The innermost of three nested drive shafts in a robot forearm runs fastest: 6,000 rpm, with 0.9 N m at peak. Take the rear face of its coupling hub as zero.

- The hub clamps on a 12 mm shaft from 0 to 11.
- A drawn-cup needle bearing for a 12 mm shaft runs directly on it from 12 to 26.
- At the front, a steel bush 9 mm across and 14 long, with a hexagon hole, must sit with its front face at 436. The wrist's hexagon stub slides into it and gives support there.
- From 26 on, the shaft turns inside a tube of 14 mm bore.

There is no room for another bearing between the ends, so the shaft must stay well below its whirling speed. Yearly need: 800.

Rollers run directly on the surface, so I use hardened, ground shafting of 12 mm. It clears the tube round it by 1 mm.

A tube whirls later than a solid bar of the same outside, because its bore takes away more weight than stiffness. With a 7 mm bore the gain is √((12² + 7²) / 12²) = 1.16. Taken as pinned over about 412 mm, from needle bearing to hexagon, it whirls at just under 10,000 rpm, against 6,000 in use.

The stock is sawn to 436 mm and its ends are chamfered 0.3 mm. At the front the bore is reamed to 8.97 mm, 14 mm deep, and the hexagon bush is pressed in flush with 0.03 mm of interference. That leaves a wall of 1.5 mm, and nothing stands outside the 12 mm, so the shaft can slide through the tube from the rear. The clamping hub needs no keyway.

The part in build123d (millimetres):

```python
"""Inner shaft, along z toward the front. Its rear end, the brief's zero, lies at z = -41, and so its front face at z = 395."""

import math
from typing import NamedTuple
from build123d import *

FOREARM_L = 620
LEAD_IN = 0.5
SEAL_LEAD = 20
PITCH = {3: 0.5, 4: 0.7, 5: 0.8, 6: 1, 8: 1.25, 10: 1.5, 12: 1.75, 16: 2}
POINT, JIG_POINT, MOUTH = 140, 118, 4.5  # degrees of a drill's point on the mill and on the drill press; the face round a seat that lies deep


class Motor(NamedTuple):
    """A servomotor with an IEC flange; its shaft carries a DIN 6885 key, and is tapped at its end."""
    side: float
    length: float
    pilot: float
    circle: float
    screw: int
    flange: float
    shaft: float
    reach: float
    key: float
    tap: int


WRIST_MOTOR = Motor(72, 134, 60, 75, 5, 9, 14, 30, 5, 5)
REAR_FACE = -72
PLATE_T = 12
MOTOR_FACE = REAR_FACE - PLATE_T
NEEDLE_GRIP = 0.03
KEYS = {"Key": (3, 1.8, 1.3), "Small key": (2, 1.2, 1)}
INNER_D = 8
SPLINE_MODULE = 0.5
SPLINE_GAP = 2
DRIVE_PLAY = 0.03
HEXAGON, HEXAGON_L, HEXAGON_BORE = 5.5, 14, 5.6
TUBES = {"outer": (28, 24), "middle": (18, 14), "inner": (12, 7)}  # ground, as sold
COUPLING_HUB = 11
COUPLING_GAP = 13
WAYS = {"+X": (1, 0, 0), "-X": (-1, 0, 0), "+Y": (0, 1, 0), "-Y": (0, -1, 0), "+Z": (0, 0, 1), "-Z": (0, 0, -1)}


def polar(radius, angles, about=(0, 0)):
    return [(about[0] + radius * math.cos(math.radians(a)), about[1] + radius * math.sin(math.radians(a))) for a in angles]


def corners(a, b, about=(0, 0)):
    return [(about[0] + u * a / 2, about[1] + v * b / 2) for u, v in ((1, 1), (-1, 1), (-1, -1), (1, -1))]


def on(way, level, spots=((0, 0),)):
    """Planes that look along way at that level; a spot gives the two other coordinates in the order x, y, z."""
    k = "XYZ".index(way[1])
    return [Plane((*spot[:k], level, *spot[k:]), x_dir=(0, 1, 0) if k == 0 else (1, 0, 0), z_dir=WAYS[way]) for spot in spots]


def tan(degrees):
    return math.tan(math.radians(degrees))


class Cut(NamedTuple):
    """Round features of one size. Their planes look out of the metal; over is the metal above them that goes too, core the hole that is there already.
    kind: "face" or "pocket" (milled), "seat" (H7, with a lead-in), "sink" (flat-bottomed), "countersink" (90 degrees), "notch" (a countersink drawn along the plane's x, so far as depth),
    "drill", "ream" or "tap" (depth is the thread's)."""
    name: str
    kind: str
    at: list
    d: float
    depth: float = 0
    over: float = 0
    core: float = 0
    point: float = POINT
    lead: tuple = (LEAD_IN, LEAD_IN)

    @property
    def drilled(self):
        """Diameter and full depth of the drill."""
        if self.kind == "tap":
            return round(self.d - PITCH[self.d] + 0.01, 1), self.depth + 3 * PITCH[self.d]
        return (round(self.d - (0.2 if self.d < 13 else 0.5), 1), self.depth + (2 if self.point == POINT else 0.5)) if self.kind == "ream" else (self.d, self.depth)

    def shape(self):
        r, top = self.d / 2, self.over + 0.01
        if self.kind == "notch":
            vee = Face(Wire.make_polygon([(-self.depth / 2, y, z) for y, z in ((0, -r), (r + top, top), (-r - top, top))]))
            return Solid.extrude(vee, (self.depth, 0, 0)).fuse(*(Pos(s * self.depth / 2, 0, -r) * Solid.make_cone(0, r + top, r + top) for s in (-1, 1)))
        mouth = [(r + MOUTH, top), (r + MOUTH, 0)] if self.over else [(r + self.lead[0], top)]
        wall = [*mouth, (r + self.lead[0], 0), (r, -self.lead[1])] if self.kind == "seat" else [(r, top)]
        wall.append((r, -self.depth))
        if self.kind == "countersink":
            wall.append((0, -r))
        elif self.kind in ("drill", "tap", "ream"):
            d, deep = self.drilled
            wall += [(d / 2, -self.depth), (d / 2, -deep)] * (self.kind != "drill") + [(0, -deep - d / 2 / tan(self.point / 2))]
        else:
            wall.append((0, -self.depth))
        return Solid.revolve(Face(Wire.make_polygon([(x, 0, z) for x, z in [(0, top), *wall]])), 360, Axis.Z)


def machine(cuts):
    """Takes the features out of the part that is being built."""
    for cut in cuts:
        tool = cut.shape()
        add([plane * tool for plane in cut.at], mode=Mode.SUBTRACT)


def turned(profile, plane=Plane.XY, mode=Mode.ADD):
    """Revolves a closed profile of (radius, height) about the plane's z."""
    revolve(Face(Wire.make_polygon([plane.from_local_coords((r, 0, z)) for r, z in profile])), Axis(plane.origin, plane.z_dir), mode=mode)


def stepped(*steps):
    """The profile of a solid of (diameter, from, to) steps."""
    return [(0, steps[0][1]), *((d / 2, z) for d, a, b in steps for z in (a, b)), (0, steps[-1][2])]


def tube(outer, bore, low, high, edge=0.0):
    """The profile of a ring with chamfered outer edges."""
    r = outer / 2
    return [(bore / 2, low), *([(r - edge, low), (r, low + edge), (r, high - edge), (r - edge, high)] if edge else [(r, low), (r, high)]), (bore / 2, high)]


def involute(base, radius):
    angle = math.acos(min(base / radius, 1))
    return math.tan(angle) - angle


class Drive(NamedTuple):
    """The form by which a shaft turns its hub, from low to high: so many teeth of a spline, or so many flats, so far across. The play comes off the shaft."""
    low: float
    high: float
    count: int
    across: float = 0
    hub: bool = False

    def outline(self):
        play, step = DRIVE_PLAY * (not self.hub), 360 / self.count
        if self.across:
            size = self.across - play
            return corners(size, 2 * size) if self.count == 2 else polar(size / 2 / math.cos(math.pi / self.count), [step * (k + 0.5) for k in range(self.count)])
        pitch = SPLINE_MODULE * self.count / 2
        base, flank = pitch * math.cos(math.radians(20)), (pitch - 1.25 * SPLINE_MODULE, pitch, pitch + 1.2 * SPLINE_MODULE)
        half = [math.degrees((math.pi * SPLINE_MODULE / 2 - play) / 2 / pitch + involute(base, pitch) - involute(base, r)) for r in flank]
        return [polar(r, [step * k + s * angle])[0] for k in range(self.count) for s in (-1, 1) for r, angle in list(zip(flank, half))[::-s]]


def eased(steps, edge, leads, side):
    """(radius, z) along outer steps (side +1) or bores (-1), with both ends chamfered, and a cone on the corner at each (z, across) of the leads."""
    points = stepped(*steps)[1:-1]
    cones = {points[0][1]: (edge, edge), points[-1][1]: (edge, edge), **{z: (across, across / tan(SEAL_LEAD)) for z, across in leads}}
    for z, (across, run) in cones.items():
        k = max((k for k, (_, at) in enumerate(points) if at == z), key=lambda k: side * points[k][0])
        r, onward = points[k][0], k + 1 < len(points) and points[k + 1][1] > z
        points[k:k + 1] = [(r - side * across, z), (r, z + run)] if onward else [(r, z - run), (r - side * across, z)]
    return [p for p, before in zip(points, [None, *points]) if not before or math.dist(p, before) > 1e-6]


class Turned(NamedTuple):
    """A piece about z: (diameter, from, to) of each outer step and each bore, of the grooves outside and the recesses inside, and of the keyseats, which look along +x;
    (z, across) of the cones that lead a seal onto a step or into a bore; the holes that follow; the keyway's width and its reach toward +x; and its splines and flats."""
    outside: tuple
    bores: tuple = ()
    cuts: tuple = ()
    grooves: tuple = ()
    recesses: tuple = ()
    keyseats: tuple = ()
    keyway: tuple = ()
    edge: float = LEAD_IN
    leads: tuple = ()
    mouths: tuple = ()
    drives: tuple = ()

    def outer(self):
        return eased(self.outside, self.edge, self.leads, 1)

    def inner(self):
        return eased(self.bores, min(self.edge, 0.3), self.mouths, -1)


def cut_keyway(width, reach):
    Box(reach, width, FOREARM_L, align=(Align.MIN, Align.CENTER, Align.CENTER), mode=Mode.SUBTRACT)


def turn(piece):
    """Adds a turned piece, with its grooves, keyseats and holes, to the part that is being built."""
    outer = piece.outer()
    turned(outer + (piece.inner()[::-1] if piece.bores else [(0, outer[-1][1]), (0, outer[0][1])]))
    for d, low, high in piece.grooves:
        turned(tube(d + 6, d, low, high), mode=Mode.SUBTRACT)
    for recess in piece.recesses:
        turned(stepped(recess), mode=Mode.SUBTRACT)
    for d, low, high in piece.keyseats:
        width, deep, _ = KEYS[key_for(d)]
        with BuildSketch(on("+X", d / 2 - deep, [(0, (low + high) / 2)])[0]) as seat:
            SlotOverall(high - low, width, 90)
        extrude(seat.sketch, width, mode=Mode.SUBTRACT)
    if piece.keyway:
        cut_keyway(*piece.keyway)
    for drive in piece.drives:
        with BuildSketch(Plane.XY.offset(drive.low)) as form:
            if not drive.hub:
                Circle(max(d for d, _, _ in piece.outside) + 2)
            Polygon(*drive.outline(), align=None, mode=Mode.ADD if drive.hub else Mode.SUBTRACT)
        extrude(form.sketch, drive.high - drive.low, (0, 0, 1), mode=Mode.SUBTRACT)
    machine(piece.cuts)


def key_for(d):
    return "Key" if d > INNER_D else "Small key"


def plain_tube(name, low, high, cuts=()):
    outer, bore = TUBES[name]
    return Turned(((outer, low, high),), ((bore, low, high),), cuts, edge=0.3)


MOTOR_TIP = MOTOR_FACE + WRIST_MOTOR.reach
COUPLING_END = MOTOR_TIP + COUPLING_GAP + COUPLING_HUB
INNER_STUB_X = 383
INNER_END = INNER_STUB_X + HEXAGON_L - SPLINE_GAP
INNER_SOCKET = Turned(((9, INNER_END - HEXAGON_L, INNER_END),), ((HEXAGON_BORE, INNER_END - HEXAGON_L, INNER_END),), mouths=((INNER_END, 0.7),), drives=(Drive(INNER_END - HEXAGON_L, INNER_END, 6, HEXAGON, True),), edge=0.3)
INNER_SHAFT = plain_tube("inner", COUPLING_END - COUPLING_HUB, INNER_END, (Cut("socket's seat", "ream", on("+Z", INNER_END), INNER_SOCKET.outside[0][0] - NEEDLE_GRIP, HEXAGON_L, point=JIG_POINT),))
piece = INNER_SHAFT

with BuildPart() as part:
    turn(piece)

result = part.part
```
